This is one of a pair of folding legs at the player's end of a table tennis table. Heights are from the floor, and offsets from the vertical axis of the levelling foot.

- Foot: its stud passes through a 39 mm square steel plate, whose top face is at 41 mm and closes the leg's lower end.
- Hinge: axis at 716 mm, offset 11 mm toward the net, on a 12 mm steel sleeve. Thrust washers leave 40.5 mm for the leg's width. The bracket's back is 22.5 mm above the axis. In folding, the foot swings toward the net by about a quarter turn.
- Link pin: a 12 mm sleeve at 420 mm, on the foot's axis and parallel to the hinge.
- A steel crossbar, 40 x 20 mm, is welded to the inner face at 352 mm.
- A 39 mm square steel plate, 1.5 mm thick, is welded on the leg's upper end and closes it.
- Loads: 1,200 N upward at the foot; or, with the foot off the floor, up to 950 N horizontally at the link pin, toward or away from the net.

Yearly number: 40,000.

The 950 N at the link pin, 296 mm below the hinge, gives at most 281 N·m. A 40 mm square tube with a 1.5 mm wall carries that at about 103 MPa, so the hinge decides the size. Its hole is 12.2 mm wide and 11 mm off centre, so its edge lies 17.1 mm from the leg's axis. A tube 30 mm deep would be cut open. At 40 mm, 2.9 mm remains to the outer face, and the width fits between the washers.

The tube is S235, which welds well to the plates and crossbar. It is 689 mm long and ends 14 mm above the hinge axis. That leaves 7.9 mm of metal over the hole. The corner that turns up toward the bracket swings at a radius of 16.6 mm, and the edge of the plate welded on it at 17.7 mm, inside the 22.5 mm available.

Both pivot holes are 12.2 mm, a running fit on the sleeves. They are drilled in one jig, because their spacing sets how the leg folds.

The model, in FreeCAD:

```python
"""Leg. Its lower end is on z = 0, 41 mm above the floor; the z axis is the foot's axis, and -y points toward the net."""

import FreeCAD as App
import Part
from FreeCAD import Vector

HEIGHT = 760
BOARD = 19
UNDER = HEIGHT - BOARD
TUBE, WALL = 40, 1.5
SQUARE = (TUBE, TUBE, WALL)
LEG_Z = 41
LINK_Z = 420
DROP, TUBE_HEAD = 25, 14  # pivots under the panel, tube above them
LEG_OFFSET = 11
PIVOT_Z = UNDER - DROP
LEG = PIVOT_Z + TUBE_HEAD - LEG_Z
SLEEVE_HOLE = 12.2
LEG_HOLES = [(0, LINK_Z - LEG_Z, SLEEVE_HOLE), (-LEG_OFFSET, PIVOT_Z - LEG_Z, SLEEVE_HOLE)]

section = SQUARE
length = LEG
holes = LEG_HOLES


def rounded_bar(width, depth, length, radius):
    bar = Part.makeBox(width, depth, length, Vector(-width / 2, -depth / 2, 0))
    upright = [e for e in bar.Edges if e.BoundBox.ZLength > length / 2]
    return bar.makeFillet(radius, upright)


width, depth, wall = section
bore = rounded_bar(width - 2 * wall, depth - 2 * wall, length, wall)
part = rounded_bar(width, depth, length, 2 * wall).cut(bore)
for y, z, d in holes:
    part = part.cut(Part.makeCylinder(d / 2, 2 * width, Vector(-width, y, z), Vector(1, 0, 0)))

result = part
Part.show(result)
```
